A tapping station needs a piece that holds a brass stamping down while four taps back out of it.

Datum: the lane's middle at the taps, on the nest's top face; y runs toward the pusher.
- The lane is 20.15 mm wide, from y = -12 to 80. Parts enter from one side, centred on y = 30; the station has a left-entry and a right-entry lane.
- M1.7 taps come down at (±5.5, ±5.5).
- M5 threads below the nest at (±20, 0) and (±20, 68).
- Two M4 ball plungers press on the part's legs at (±8.9, 0).
- An M5 x 0.5 sensor looks down at y = 30, 9 mm from the middle, on the side away from the entry.
- Room: 30 mm to either side; 8 mm high behind y = 77.
- Load: 2,100 N upward if this lane's taps jam alone.
- Cutting oil and brass chips.
- 120 a year.

Jammed taps set the strength, and the sensor and plungers need thread to hold in. A flat plate of C45, 56 x 92 x 6 mm, does both. It is laser-cut, then drilled and tapped in a jig, and blackened.

With 1,050 N at each side, 14.5 mm from the screws, the bending moment is 15,200 N mm. Across the tap holes, a 24 mm strip keeps 16.8 mm of width, which gives 15,200 / (16.8 × 6² / 6) = 151 MPa. C45 yields above 300 MPa.

The tap holes are 3.6 mm, so a 1.7 mm tap has 0.95 mm all round and oil can get in. The plate covers the lane's whole length and keeps parts from riding up.

There is a sensor thread on both sides of the middle, though each lane uses only one. That makes one plate fit both lanes.

The model, in build123d:

```python
"""Stripper."""

from build123d import *

SPACING = 11
LANE = 40
TAPS = [(side * LANE + sx * SPACING / 2, sy * SPACING / 2) for side in (-1, 1) for sx in (-1, 1) for sy in (-1, 1)]
ENTRY = 30
FIXTURE_FRONT = -12
NEST_BACK = 80
STRIPPER_W, STRIPPER_T, STRIPPER_SCREWS = 56, 6, [(x, y) for x in (-20, 20) for y in (0, 68)]
PART_SENSOR_X = 9
PLUNGER_X = 8.9
CLEAR = {3: 3.4, 4: 4.5, 5: 5.5, 6: 6.6, 8: 9, 10: 11, 12: 13.5}
UP = (0, 0, 1)
DOWN = (0, 0, -1)
ON_FLOOR = (Align.CENTER, Align.CENTER, Align.MIN)
CUT = Mode.SUBTRACT


def level(spots, z):
    return [(x, y, z) for x, y in spots]


def at(origin, z_dir=UP, x_dir=None):
    return Plane(origin=origin, x_dir=x_dir, z_dir=z_dir).location


def slab(x0, x1, y0, y1, z0, z1, mode=Mode.ADD):
    with Locations(((x0 + x1) / 2, (y0 + y1) / 2, (z0 + z1) / 2)):
        Box(abs(x1 - x0), abs(y1 - y0), abs(z1 - z0), mode=mode)


def boss(d, length, spots, along=UP, mode=Mode.ADD):
    with Locations(*[at(spot, along) for spot in spots]):
        Cylinder(d / 2, length, align=ON_FLOOR, mode=mode)


def holes(d, depth, spots, along=DOWN):
    boss(d, depth, spots, along, CUT)


with BuildPart() as part:
    slab(-STRIPPER_W / 2, STRIPPER_W / 2, FIXTURE_FRONT, NEST_BACK, 0, STRIPPER_T)
    holes(3.6, STRIPPER_T, [(x - LANE, y, STRIPPER_T) for x, y in TAPS if x > 0])
    holes(CLEAR[5], STRIPPER_T, level(STRIPPER_SCREWS, STRIPPER_T))
    for k in (-1, 1):
        holes(5, STRIPPER_T, [(k * PART_SENSOR_X, ENTRY, STRIPPER_T)])  # for the sensor of the left or the right lane
        holes(4, STRIPPER_T, [(k * PLUNGER_X, 0, STRIPPER_T)])

result = part.part
```
